Design one 5.75 mm half of the repeating link in the flexible sole of a prosthetic foot, where links follow each other at 27.6 mm, are pressed end to end by a cord with 400 N, and must stop when straight but bend 25 degrees so that the sole can arch over a stone. From the front of two M2.5 × 8 screws, 13.5 mm apart, that join it to its other half, the 1.5 mm cord runs on the mid-plane 3.6 mm below, the ground is 10 mm below, and at both ends a rubber elastic with a 1.8 mm waist and a 3.8 mm cone seats level with the screw, 5.6 mm above it and 3 mm from the mid-plane. A bent cord presses on each end of the link with up to 220 N; there is water and grit, no lubrication, and a need for 360 halves a year with as little mass as possible.

With 360 a year and undercut pockets, sintered PA12 avoids a mould with slides.

The ends do most of the work. A flat face stops the joint when straight, and below it a nose of 2 mm radius rolls on the next link. The nose's centre is 4 mm below the screws, 0.4 mm under the cord, so the cord's pull closes the joint up to a bend of 15 degrees. Beyond that the cord sinks below the point where the noses touch, by 0.13 mm at 25 degrees: its 400 N then open the joint with about 50 N mm, and the elastics alone must close it. A tooth at the rear enters a gap in the next link with 0.25 mm of play and takes the shear. A 1.1 mm side wall laps into a 1.3 mm step in the neighbour.

The cord rides on humps of 14 mm radius. Their crests lie 1 mm outward of the screws, where the link is deep, and their roots are rounded by 1 mm against cracking.

Between the screws the half is hollow behind a 1 mm outer wall, but 3 mm stays solid over the tread. Two pegs locate the other half.

CAD program (FreeCAD, mm):

```python
"""Sole link head half."""

import math
import FreeCAD as App
import Part
from FreeCAD import Vector

LINK_W = 11.5
HALF_W = LINK_W / 2
FACE, FACE_GAP = 7, 0.1  # from a screw to the link's flat end face; two faces meet when their joint is straight
JOINT_SPAN = 2 * FACE + FACE_GAP
SOLE_SPAN = 13.5
BELLY_Z = -9
NOSE_R, NOSE_Z = 2, -4  # the links roll on these noses, just under the tendon, so that its pull holds the toes straight
TOOTH_ROOT, TOOTH_ROOT_R, TOOTH_TIP, TOOTH_TIP_R, TOOTH_HALF_W = (6.5, 0.8), 1.7, (9.2, 0.3), 1.4, 2.25  # from a link's rear screw; it keeps the next link in line
PRINT_PLAY = 0.25
LUG_END_R = 1.2
LINK_EDGE_R = 0.6
FLANGE_R, FLANGE_T, RECESS_R, RECESS_T = 8.3, 1.1, 5.5, 1.3  # a side wall of each link laps over the next
LUG_Y, LUG_Z, LUG_R, LUG_BORE = 3, 5.6, 2.75, 2.7
LUG_TOP = LUG_Z + LUG_R
CONE_ROOM, CROWN_Z = 4.1, 5
LINK_SCREW_HOLE = 2.7
HEAD_BORE = 5
HEAD_DEPTH = 2.7
PEG_D, PEG_L = 2, 1.2  # pegs on the head half locate the nut half
CORE_WALL, CORE_END, CORE_TOP, CORE_FLOOR = 1, 3.7, 2.3, -6  # the halves are hollow between their screws and solid over the tread
SLOT_HALF_W, SLOT_FLOOR, SLOT_ROOF = 1.2, -4.35, -2.3  # the tendon's channel under the screws
FAIRLEAD_R = 14
SOLE_HUMP_X, SOLE_HUMP_ROOT_R = 1, 1  # the sole's humps bear the stone under a link: they lie where the link is deep, and both halves carry them
SOLE_HUMP_ENDS = (-CORE_END - 0.5, SLOT_FLOOR - 0.7), (FACE + 1, SLOT_FLOOR - 1.8)  # of the channel's floor, from the screw toward the joint


def polar(centre, r, angle):
    return centre[0] + r * math.cos(math.radians(angle)), centre[1] + r * math.sin(math.radians(angle))


def shifted(a, b):
    return a[0] + b[0], a[1] + b[1]


def bearing(a, b):
    return math.degrees(math.atan2(b[1] - a[1], b[0] - a[0]))


def roller(centre, r):
    """A circle that an outline wraps round; with a negative radius it lies outside the outline."""
    return (*centre, r, "wrapped")


def tangent(a, ra, b, rb):
    """The slope of the line that touches two circles, which lie to its left if their radii are positive."""
    return bearing(a, b) + math.degrees(math.asin((ra - rb) / math.dist(a[:2], b[:2])))


def outline(*corners):
    """A closed profile through sharp corners (x, z), rounded corners (x, z, radius) and rollers."""
    pairs = list(zip(corners, corners[1:] + corners[:1]))
    sense = math.copysign(1, sum(a[0] * b[1] - a[1] * b[0] for a, b in pairs))
    radius = lambda c: sense * c[2] if len(c) == 4 else 0
    slopes, bends = [tangent(a, radius(a), b, radius(b)) for a, b in pairs], []
    for c, come, go in zip(corners, slopes[-1:] + slopes, slopes):
        r = radius(c)
        if r:
            turn = (go - come) % math.copysign(360, r)
            bends.append([polar(c, r, come + turn * k / 2 - 90) for k in range(3)])
        elif len(c) == 3:
            turn = (go - come + 180) % 360 - 180
            r = math.copysign(c[2], turn)
            centre = polar(c, r / math.cos(math.radians(turn / 2)), come + turn / 2 + 90)
            bends.append([polar(centre, r, come + turn * k / 2 - 90) for k in range(3)])
        else:
            bends.append([c])
    bends = [[Vector(p[0], 0, p[1]) for p in bend] for bend in bends]
    edges = []
    for bend, following in zip(bends, bends[1:] + bends[:1]):
        if len(bend) == 3:
            edges.append(Part.Arc(*bend).toShape())
        edges.append(Part.LineSegment(bend[-1], following[0]).toShape())
    return Part.Face(Part.Wire(edges))


def prism(profile, y0, y1):
    """Extrudes a side-view profile from y0 to y1."""
    return profile.translated(Vector(0, y0, 0)).extrude(Vector(0, y1 - y0, 0))


def rod_x(x0, x1, y, z, d):
    return Part.makeCylinder(d / 2, abs(x1 - x0), Vector(min(x0, x1), y, z), Vector(1, 0, 0))


def rod_y(centre, y0, y1, d):
    return Part.makeCylinder(d / 2, y1 - y0, Vector(centre[0], y0, centre[1]), Vector(0, 1, 0))


def link_blank(profile):
    blank = prism(profile, -HALF_W, 0)
    rim = [e for e in blank.Edges if all(abs(v.Y + HALF_W) < 1e-4 for v in e.Vertexes)]
    return blank.makeFillet(LINK_EDGE_R, rim)


def link_end(screw, way, top=LUG_TOP):
    """Corners of a link's end: the top of its flat face, and the nose under it."""
    return shifted(screw, (way * FACE, top)) + (LUG_END_R,), roller(shifted(screw, (way * (FACE - NOSE_R), NOSE_Z)), NOSE_R)


def along_link(section, x0, x1, screw):
    """A (y, z) section, given for a lug on top, extruded from x0 to x1."""
    profile = outline(*[(y, screw[1] + z, *r) for y, z, *r in section])
    profile = profile.rotated(Vector(0, 0, 0), Vector(0, 0, 1), 90)
    return profile.translated(Vector(min(x0, x1), 0, 0)).extrude(Vector(abs(x1 - x0), 0, 0))


def lug(screw, way, room):
    """The eye for an elastic, from the screw to the joint's face, and the pocket behind it for cone and tail."""
    x, wall, floor, far = screw[0], CONE_ROOM / 2 - LUG_Y, LUG_Z - CONE_ROOM / 2, 12
    side, top = -HALF_W - 0.1, LUG_TOP + 0.1
    return [
        rod_x(x - way, x + way * (FACE + 1), -LUG_Y, screw[1] + LUG_Z, LUG_BORE),
        along_link([(-far, floor), (wall, floor, 2), (wall, far), (-far, far)], x, x - way * room, screw),
        along_link([(side, floor), (side, top, LUG_R + 0.2), (-1, top), (-1, far), (-far, far), (-far, floor)], x - way, x + way * (FACE + 1), screw),
    ]


def flange(screw, depth=4.9):
    """The side wall on a link's rear end."""
    x, z = screw
    wall = outline(*[(x + u, z + v) for u, v in ((0, 1.2), (7.4, 1.2), (9.5, -1), (9.5, -depth), (0, -depth))])
    disc = rod_y(screw, -HALF_W, -HALF_W + FLANGE_T, 2 * FLANGE_R)
    return prism(wall, -HALF_W, -HALF_W + FLANGE_T).common(disc)


def recess(screw):
    """The step in a link's front end that takes its neighbour's side wall."""
    x, z = screw
    step = outline(*[(x + u, z + v, *r) for u, v, *r in ((-11, 2.2), (-RECESS_R, 2.2), roller((0, 0), -RECESS_R), (1, -7.8), (1, -12), (-11, -12))])
    return prism(step, -HALF_W, -HALF_W + RECESS_T)


def tooth(screw):
    return prism(outline(roller(shifted(screw, TOOTH_ROOT), TOOTH_ROOT_R), roller(shifted(screw, TOOTH_TIP), TOOTH_TIP_R)), -TOOTH_HALF_W, 0)


def tooth_gap():
    """In front of a link's first screw, for the tooth of the link before."""
    tip, root = [shifted(p, (-JOINT_SPAN, 0)) for p in (TOOTH_TIP, TOOTH_ROOT)]
    profile = outline(roller(tip, TOOTH_TIP_R + PRINT_PLAY), roller(root, TOOTH_ROOT_R + PRINT_PLAY))
    return prism(profile, -TOOTH_HALF_W - PRINT_PLAY, 0)


def sole_hump(screw, way):
    """The tendon's channel from the core over the hump and out of the link's end, with its floor filleted into the wall."""
    inner, outer = [shifted(screw, (way * u, v)) for u, v in SOLE_HUMP_ENDS]
    hump, roof = shifted(screw, (way * SOLE_HUMP_X, SLOT_FLOOR - FAIRLEAD_R)), screw[1] + SLOT_ROOF
    channel = prism(outline(inner, roller(hump, -FAIRLEAD_R), outer, (outer[0], roof), (inner[0], roof)), -SLOT_HALF_W, 0)
    floor = [e for e in channel.Edges if all(abs(v.Y + SLOT_HALF_W) < 1e-4 and v.Z < roof - 0.1 for v in e.Vertexes)]
    return channel.makeFillet(SOLE_HUMP_ROOT_R, floor)


def core(*corners):
    return prism(outline(*[(x, z, 0.8) for x, z in corners]), -HALF_W + CORE_WALL, 0)


SOLE_SCREWS = ((0, 0), (SOLE_SPAN, 0))


def sole_half():
    front, rear = SOLE_SCREWS
    profile = outline(*link_end(front, -1), (0.8, BELLY_Z, 2), (SOLE_SPAN - 0.8, BELLY_Z, 2), *link_end(rear, 1)[::-1])
    part = link_blank(profile)
    part = part.cut(Part.makeBox(SOLE_SPAN, LINK_W, 12 - CROWN_Z, Vector(0, -LINK_W, CROWN_Z)))
    for screw, way in ((front, -1), (rear, 1)):
        for tool in lug(screw, way, room=SOLE_SPAN / 2 + 1):
            part = part.cut(tool)
        part = part.cut(prism(outline(*[(screw[0] + way * x, z) for x, z in ((-1, LUG_Z + 1), (3, LUG_Z + 1), (4, LUG_TOP + 1), (-1, LUG_TOP + 1))]), -0.6, 0))
        part = part.cut(sole_hump(screw, way))
    part = part.fuse(flange(rear)).removeSplitter()
    part = part.cut(recess(front))
    part = part.fuse(tooth(rear)).removeSplitter()
    part = part.cut(tooth_gap())
    part = part.cut(core((CORE_END, CORE_FLOOR), (SOLE_SPAN - CORE_END, CORE_FLOOR), (SOLE_SPAN - CORE_END, CORE_TOP), (CORE_END, CORE_TOP)))
    # A head half has the counterbores and pegs
    for peg in ((1.5, -6.9), (SOLE_SPAN - 1.5, -6.9)):
        part = part.fuse(rod_y(peg, 0, PEG_L, PEG_D))
    for screw in SOLE_SCREWS:
        part = part.cut(rod_y(screw, -HALF_W, -HALF_W + HEAD_DEPTH, HEAD_BORE))
        part = part.cut(rod_y(screw, -HALF_W, 0, LINK_SCREW_HOLE))
    return part.removeSplitter()


result = sole_half()
Part.show(result)
```
